Carries a cam in an oil-filled box and takes a motor at either end. Distances are from the cam's middle.

- Cam: 45 mm bore, 84 mm long, key 14 x 9 x 56 mm. It must be held endwise against 4.7 kN both ways; an M45x1.5 nut, 10 mm wide, with a tab washer is available for one side.
- Tapered bearings: 35 mm bore, from 57 to 75 mm on each side, pushed on from outside.
- Seal lips: 35 mm, between 91 and 99 mm.
- Motor hubs: 30 mm bore, 70 mm long, starting at 105 mm; key 8 x 7 x 65 mm.
- The cam is already in the box when the shaft is pushed through from one side, by way of 62 mm bores.
- Torque up to 235 N m, at up to 150 rpm. 600 a year.

Because the shaft passes through a cam already in place, everything ahead of the cam seat must be 45 mm or less. So only the trailing side has a collar, 54 mm in diameter, which still clears the 62 mm bores. The nut closes the other side, and a slot 3 mm deep holds its washer's tab.

From the seat the diameters fall outward: 35 mm for the cones, 34.9 mm for the seals so that the cones slide over freely, and 30 mm for the hubs. The total length is 350 mm.

The ends are the weakest. Taking the 26 mm left beside the keyway as a round bar, 235 N m gives about 68 MPa. Toughened 42CrMo4 has ample reserve there, and it gives sound seal tracks.

It is turned between centres and ground on the seats. The three keyways lie in line, so they can be milled in one holding.

The part in build123d (millimetres):

```python
"""Input shaft, along z from the cam's middle. Both ends are keyed shafts of 30, DIN 6885. The keyways face +x."""

from math import radians, tan
from build123d import *

SIDE = 100
INPUT_BEARING = (35, 62, 18, 14)
INPUT_SEAL = (35, 50, 8)
TRACK_UNDER = 0.1
TIGHT = 0.02
SLIP = 0.02
CHAMFER = 1
PLUG_L = 24
RELIEF_W = 3
UNDERCUT = 0.25
SUNK = 1
SLEEVE_FACE = SIDE - SUNK
CAM_W = 84
CAM_BORE = 45
CENTRE_HOLE = 8
CENTRE_DEPTH = CENTRE_HOLE / 2 / tan(radians(30))
END_D, END_FROM, END_TO = 30, 105, 175
ABUTMENT_D, CAM_STOP_D = 44, 54
END_KEY, CAM_KEY = (8, 7, 65, 4, 3.3), (14, 9, 56, 5.5, 3.8)
NUT_W = 10
NUT_RELIEF_D = 42.7
TAB_SLOT = (7, 19, 3)
INPUT_SHOULDER = SLEEVE_FACE - PLUG_L - INPUT_BEARING[2]
INPUT_SEAT_END, NUT_THREAD = SLEEVE_FACE - PLUG_L, (-INPUT_SHOULDER, -CAM_W / 2)
INPUT_STEPS = [
    (END_D, -END_TO, -END_FROM),
    (INPUT_SEAL[0] - TRACK_UNDER, -END_FROM, -INPUT_SEAT_END),
    (INPUT_BEARING[0] + TIGHT, -INPUT_SEAT_END, -INPUT_SHOULDER),
    (CAM_BORE, *NUT_THREAD),
    (CAM_BORE - SLIP, -CAM_W / 2, CAM_W / 2),
    (CAM_STOP_D, CAM_W / 2, CAM_W / 2 + NUT_W),
    (ABUTMENT_D, CAM_W / 2 + NUT_W, INPUT_SHOULDER),
    (INPUT_BEARING[0] + TIGHT, INPUT_SHOULDER, INPUT_SEAT_END),
    (INPUT_SEAL[0] - TRACK_UNDER, INPUT_SEAT_END, END_FROM),
    (END_D, END_FROM, END_TO),
]
INPUT_RELIEFS = [(NUT_RELIEF_D, NUT_THREAD[1]), *((INPUT_BEARING[0] - 2 * UNDERCUT, z) for z in (-INPUT_SHOULDER - RELIEF_W, INPUT_SHOULDER))]


def shaft_profile(steps, edge=CHAMFER):
    """Radius and height along a stepped shaft, with a chamfer on each end and shoulder."""
    sizes, points = [0, *(step[0] for step in steps), 0], []
    for below, (d, z0, z1), above in zip(sizes, steps, sizes[2:]):
        points += [(d / 2 - edge, z0), (d / 2, z0 + edge)] if d - below > 2 * edge else [(d / 2, z0)]
        points += [(d / 2, z1 - edge), (d / 2 - edge, z1)] if d - above > 2 * edge else [(d / 2, z1)]
    return list(dict.fromkeys(points))


def centred_shaft(steps, reliefs):
    bottom, top = steps[0][1], steps[-1][2]
    with BuildPart() as shaft:
        with BuildSketch(Plane.XZ):
            Polygon((0, bottom + CENTRE_DEPTH), (CENTRE_HOLE / 2, bottom), *shaft_profile(steps), (CENTRE_HOLE / 2, top), (0, top - CENTRE_DEPTH), align=None)
            with Locations(*[(d / 2, z) for d, z in reliefs]):
                Rectangle(RELIEF_W, RELIEF_W, align=Align.MIN, mode=Mode.SUBTRACT)
        revolve()
    return shaft.part


with BuildPart() as shaft:
    add(centred_shaft(INPUT_STEPS, INPUT_RELIEFS))
    with BuildSketch(Plane.YZ.offset(CAM_BORE / 2 - TAB_SLOT[2])), Locations((0, NUT_THREAD[0])):
        SlotOverall(2 * TAB_SLOT[1], TAB_SLOT[0], rotation=90)
    with BuildSketch(Plane.YZ.offset(END_D / 2 - END_KEY[3])), Locations((0, END_TO), (0, -END_TO)):
        SlotOverall(2 * END_KEY[2], END_KEY[0], rotation=90)
    with BuildSketch(Plane.YZ.offset(CAM_BORE / 2 - CAM_KEY[3])):
        SlotOverall(CAM_KEY[2], CAM_KEY[0], rotation=90)
    extrude(amount=CAM_KEY[1], mode=Mode.SUBTRACT)

result = shaft.part
```
